Ten of these in a row form the 300 mm iron core of a servo rotor, so 4,000 are needed a year. Each is pressed on a 40 mm shaft with a 12 mm wide key standing 3 mm proud, and carries eight arc magnets of alternating polarity, 40° wide, 5 mm thick, 29.6 mm long and 33.7 mm in inner radius. The middle of the first north magnet must lie 3.75° from the keyway's centreline in the front five and 3.75° to the other side in the rear five, so that the cogging of the two halves cancels. The magnets are bonded and later bandaged at their outer face. Each hub passes on about 10 N m at peak and must close the magnets' flux.

If the keyway is offset by 3.75° from a pole, turning the hub over moves the offset to the other side. One part then makes both halves of the rotor, and both ends of the bore get a chamfer because either may lead onto the shaft.

The hub is 67.4 mm across and 30 mm long. Eight ribs, 2.75 mm wide and 1.5 mm high, stand in the 5° gaps between magnets. They set pitch and angle without a jig, and stay well below the magnets' 5 mm so the bandage cannot touch them.

The wall is 13.7 mm thick. Half a magnet's arc is 11.8 mm, so between poles the iron sees less than the magnet's own field. The keyway lies nearly under a pole's middle, where the wall carries least flux.

The shape is the same from face to face, which suits pressing and sintering a soft-magnetic steel. Only the bore is ground, for the press fit.

The model, in CadQuery:

```python
"""Rotor hub."""

import cadquery as cq

LEAD_IN = 0.5
STACK_X = 76
STACK_L = 300
POLES = 8
POLE_PITCH = 360 // POLES
ROTOR_D = 78
BANDAGE_T = 0.3
MAGNET_T = 5
CORE_D, CORE_SEAT, CORE_HUBS, RIB = ROTOR_D - 2 * (BANDAGE_T + MAGNET_T), 40, 10, (1.5, 2.75)
CORE_HUB_L = STACK_L / CORE_HUBS
SKEW = 3.75  # from a hub's keyway to its first north pole; half of the hubs are turned over, which steps them by half a cogging period
KEYS = {"core": (12, 8, 310, 5, CORE_SEAT, STACK_X + STACK_L / 2)}  # DIN 6885 A: width, height, length, depth, shaft, middle


def keyway_reach(key):
    width, height, _, depth, shaft, _ = KEYS[key]
    return shaft / 2 + height - depth + 0.3


def hub_ribs():
    """Eight ribs set the magnets' pitch, and their angle to the keyway."""
    rib = (
        cq.Workplane("XY")
        .box(2 * RIB[0], RIB[1], CORE_HUB_L, centered=(True, True, False))
        .edges("|Z")
        .fillet(0.5)
        .val()
    )
    return (
        cq.Workplane("XY")
        .polarArray(CORE_D / 2, SKEW + POLE_PITCH / 2, 360, POLES)
        .eachpoint(lambda loc: rib.moved(loc))
    )


keyway = (
    cq.Workplane("XY")
    .box(keyway_reach("core"), KEYS["core"][0], CORE_HUB_L, centered=(False, True, False))
    .edges("|Z")
    .fillet(0.3)
)

hub = (
    cq.Workplane("XY")
    .circle(CORE_D / 2)
    .circle(CORE_SEAT / 2)
    .extrude(CORE_HUB_L)
    .edges("%CIRCLE")
    .edges(cq.selectors.RadiusNthSelector(0))
    .chamfer(LEAD_IN)
    .union(hub_ribs())
    .cut(keyway)
)

result = hub
```
